Two batteries, each 77 mm wide, 181 mm long, 167 mm high and 2.7 kg, stand side by side 25 mm apart on a robot's flat deck, and this part keeps them from sliding; they are lifted in and out from above, and a separate strap holds them down. A foam strip 171 mm long, 25 mm wide and 10 mm high, stuck to this part's floor between them, keeps the gap. From the point on the deck midway between them, the strap's two 16 mm posts stand 120 mm to each side, on top of this part, each drawn down by an M6 screw through the deck. The tips of two M4 screws stand 1 mm out of the deck at 22 mm to each side and 49 mm behind centre, and an 8 mm locking rod must slide lengthwise between the batteries, 18 mm above the deck, and be led to its next hole. A kerb stop pushes the pair sideways or lengthwise with 50 N. 500 are wanted yearly.

Sliding outward is stopped by low edges all round, and into the gap by the foam strip, so the tray is one sheet of 2 mm steel S235 with its edges bent up, then powder-coated. The floor is 179 × 181 mm, the size of the two batteries and their gap.

A wall across each end and two 50 mm lugs on each side rise to 28 mm above the deck. Their inner faces stand 2 mm off the batteries, because the inside bend radius is 2 mm and a battery's edge must not ride up on it. Between the lugs an ear runs out on each side under the strap's post, with a 6.6 mm hole, so the posts' screws hold the tray too.

The end walls have 10 mm holes at 18 mm height. They guide the 8 mm rod between the batteries. Two 6.6 mm holes in the floor clear the screw tips.

On the lugs, 50 N at the top edge gives about 50 × 26 / 67 mm³ = 19.4 MPa.

CAD program (CadQuery, mm):

```python
"""Battery tray. Two walls and four lugs shut the batteries in; the strap posts stand on its ears."""

import cadquery as cq

LOCK_Z = 162
CLEAR = {3: 3.4, 4: 4.5, 5: 5.5, 6: 6.6, 8: 9}  # ISO 273 clearance holes
THIN = 2
PLATE_T = 4
PLATE_Z = 140
DECK_Z = PLATE_Z + PLATE_T
SIDES = 1, -1  # the front and the rear pair of lugs
GUIDE_HOLE = 10
HANGER_AT = (-112, 95)
HANGER_SCREW_X = 22
HANGER_SCREW_Y = -18
BATTERY = (77, 181, 167)
BATTERY_Y = 28
BATTERY_GAP = 25
TRAY_FLOOR, TRAY_WALL, TRAY_EAR, TRAY_LUG = (2 * BATTERY[0] + BATTERY_GAP, BATTERY[1]), 28, 40, (28, 78)
STRAP_X = 120


def bent_channel(size, length):
    """A channel of sheet along x, with a flat floor of the given size between bends of inside radius THIN."""
    inside = size + 2 * THIN
    outer = (
        cq.Workplane("XY")
        .box(length, inside + 2 * THIN, TRAY_WALL, centered=(True, True, False))
        .edges("|X and <Z")
        .fillet(2 * THIN)
    )
    inner = (
        cq.Workplane("XY", origin=(0, 0, THIN))
        .box(length, inside, TRAY_WALL, centered=(True, True, False))
        .edges("|X and <Z")
        .fillet(THIN)
    )
    return outer.cut(inner)


def pair(at, pitch):
    return [(at[0] + side * pitch / 2, at[1]) for side in (-1, 1)]


HANGER_HOLES = [p for y in HANGER_AT for p in pair((0, y + HANGER_SCREW_Y), 2 * HANGER_SCREW_X)]
STRAP_HOLES = pair((0, BATTERY_Y), 2 * STRAP_X)

floor = TRAY_FLOOR
ears = (
    cq.Workplane("XY")
    .box(2 * STRAP_X + 26, TRAY_EAR, THIN, centered=(True, True, False))
    .edges("|Z")
    .fillet(6)
)
tray = (
    cq.Workplane("XY")
    .rect(*floor)
    .extrude(THIN)
    .union(ears)
    .union(bent_channel(floor[1], floor[0] - 6 * THIN))
)

lugs = bent_channel(floor[0], TRAY_LUG[1] - TRAY_LUG[0]).rotate((0, 0, 0), (0, 0, 1), 90)
for side in SIDES:
    tray = tray.union(lugs.translate((0, -side * (TRAY_LUG[0] + TRAY_LUG[1]) / 2, 0)))

# for the posts' screws, and round the screw tips that stand out of the deck
screw_holes = (
    cq.Workplane("XY")
    .pushPoints([(x, y - BATTERY_Y) for x, y in STRAP_HOLES + HANGER_HOLES[2:]])
    .circle(CLEAR[6] / 2)
    .extrude(2 * THIN, both=True)
)
# the walls guide the lock rod between the batteries
guide_holes = (
    cq.Workplane("XZ", origin=(0, 0, LOCK_Z - DECK_Z))
    .circle(GUIDE_HOLE / 2)
    .extrude(floor[1], both=True)
)

result = tray.cut(screw_holes).cut(guide_holes)
```
